This is the floor of a small racing quadcopter; arms, electronics and nose camera all stand on it. Positions are x toward the tail and y sideways, in mm from the middle of the main boards.

- Four arms, 11 mm wide, lie on top. Each has M3 screws at (±31.7, ±15) and (±27.2, ±5.5).
- Standoffs with M3 screws: (-73.7, ±15) and (88.6, ±11.7).
- Boards on 30.5 x 30.5 M3 patterns, centred at (0, 0) and (63.4, 0).
- Two upright camera plates, of 2 mm sheet that may be 0.2 over size, have tabs 8 long and 1.8 deep at (-68, ±10.5). They are first screwed to the sides of the camera, which is 19 wide, then go in by hand and must not poke out below.
- At full thrust each arm's root presses down with 103 N, and the 5.7 mm head of its outer screw pulls up from below with 116 N.
- Propeller tips sweep to y = ±25 at x = ±67.5.
- Crashes and wet grass are normal. Low price matters more than stiffness.
- 500 a year.

Everything here meets one flat face, so the part is a flat sheet with holes. Phenolic laminate is light, cheap and does not mind wet grass, and a router cuts it without tooling. A 2 mm sheet just hides the 1.8 mm tabs. The arm root's 103 N spreads over about 11 x 10 mm, or 1 MPa; the outer screw's 116 N bears on about 17 mm² under its head, or 7 MPa.

Twenty holes of 3.2 mm take the M3 screws. The tab slots are 8.1 x 2.5 mm, wide enough for camera plates of 2.2 mm sheet: with the 19 mm camera between them these measure 23.4 mm over their outer faces, and the slots' outer flanks are 23.5 mm apart. Slots 2.25 mm wide would put those flanks only 23.25 mm apart, 0.15 mm too close for the tabs to go in by hand. The slots in the top plate take the same camera plates, so its designer is asked to make them 2.5 mm wide too, about the same centres. A round cutter cannot leave square corners, so each corner is relieved sideways by a 1.7 mm circle, which keeps the slot's ends flat where they locate the tab.

The outline is about 173 mm long and 41 mm wide at most, clear of the propellers' sweep. It draws in between the screw groups to save mass, down to about 29 mm at the middle. Six slots, 2.4 mm wide, lie fore and aft of the main boards.

The model, in build123d:

```python
"""Lower plate."""

from math import atan2, cos, degrees, radians, sin
from build123d import *

MOTOR_X, MOTOR_Y = 67.5, 90
CORNERS = [(1, 1), (-1, 1), (1, -1), (-1, -1)]  # motors 1 to 4: rear right, front right, rear left, front left
SIDES = (-1, 1)
FRONT_X, MIDDLE_X, REAR_X = -73.7, 31.7, 88.6  # the pairs of standoffs
POST_Y, REAR_Y = 15, 11.7
STACK_PITCH, VTX_X = 30.5, 63.4  # the standard 30.5 x 30.5 board pattern
M3_CLEAR = 3.2
PLATE = 2
LOWER_EDGE = [(-80, 0, 40), (-77.5, 19.5, 3), (-67.5, 19.5, 4), (-61.5, 15.3, 4), (-43, 15.3, 4), (-37, 20.5, 4), (-10.5, 19.7, 3), (-5.5, 14.7, 3),
              (5.5, 14.7, 3), (10.5, 19.7, 3), (37, 20.7, 4), (48, 19.7, 5), (55, 15.2, 4), (71, 15.2, 4), (78, 19.5, 4), (93, 13.6, 3), (92, 0, 0)]
DECK_SLOTS = [(45.5, 0, 14), (42, 7.5, 7), (42, -7.5, 7)]  # x, y and length, fore and aft alike
DECK_SLOT_WIDTH = 2.4
ARM_ANGLE = degrees(atan2(MOTOR_Y - POST_Y, MOTOR_X - MIDDLE_X))
ROOT_PITCH = 10.5
CAMERA_SIZE = 19
CHEEK_Y = CAMERA_SIZE / 2 + PLATE / 2
TAB_X = -68
TAB_LONG = 8
TAB_RELIEF = 1.7
TAB_END_PLAY, TAB_SIDE_PLAY = 0.1, 0.5  # the tabs go in by hand, also if their sheet is 0.2 over size
STACK_HOLES = [(sx * STACK_PITCH / 2, sy * STACK_PITCH / 2) for sx, sy in CORNERS]
VTX_HOLES = [(VTX_X + x, y) for x, y in STACK_HOLES]
FRONT_POSTS = [(FRONT_X, s * POST_Y) for s in SIDES]
MIDDLE_POSTS = [(sx * MIDDLE_X, sy * POST_Y) for sx, sy in CORNERS]
REAR_POSTS = [(REAR_X, s * REAR_Y) for s in SIDES]
ROOT_HOLES = [(sx * (MIDDLE_X - ROOT_PITCH * cos(radians(ARM_ANGLE))), sy * (POST_Y - ROOT_PITCH * sin(radians(ARM_ANGLE)))) for sx, sy in CORNERS]


def outline(corners):
    """A polygon whose corners (x, y, radius) are rounded."""
    with BuildSketch() as sketch:
        Polygon(*[corner[:2] for corner in corners], align=None)
        for x, y, radius in corners:
            if radius:
                fillet(sketch.vertices().sort_by_distance((x, y, 0))[0], radius)
    return sketch.sketch


def both_sides(half):
    """A half outline and its mirror image about the x axis."""
    return [c for c in half if c[1] or c[2]] + [(x, -y, r) for x, y, r in reversed(half) if y]


def tab_slot():
    """Takes a camera plate's tab; its corners are relieved sideways, so that both ends stay flat."""
    long, wide = TAB_LONG + TAB_END_PLAY, PLATE + TAB_SIDE_PLAY
    with BuildSketch() as slot:
        Rectangle(long, wide)
        with GridLocations(long - TAB_RELIEF, wide, 2, 2):
            Circle(TAB_RELIEF / 2)
    return slot.sketch


with BuildPart() as plate:
    with BuildSketch():
        add(outline(both_sides(LOWER_EDGE)))
        with Locations(*FRONT_POSTS, *MIDDLE_POSTS, *REAR_POSTS, *ROOT_HOLES, *STACK_HOLES, *VTX_HOLES):
            Circle(M3_CLEAR / 2, mode=Mode.SUBTRACT)
        for x, y, length in DECK_SLOTS:
            with Locations((x, y), (-x, y)):
                SlotOverall(length, DECK_SLOT_WIDTH, mode=Mode.SUBTRACT)
        with Locations(*[(TAB_X, s * CHEEK_Y) for s in SIDES]):
            add(tab_slot(), mode=Mode.SUBTRACT)
    extrude(amount=PLATE)

result = plate.part
```
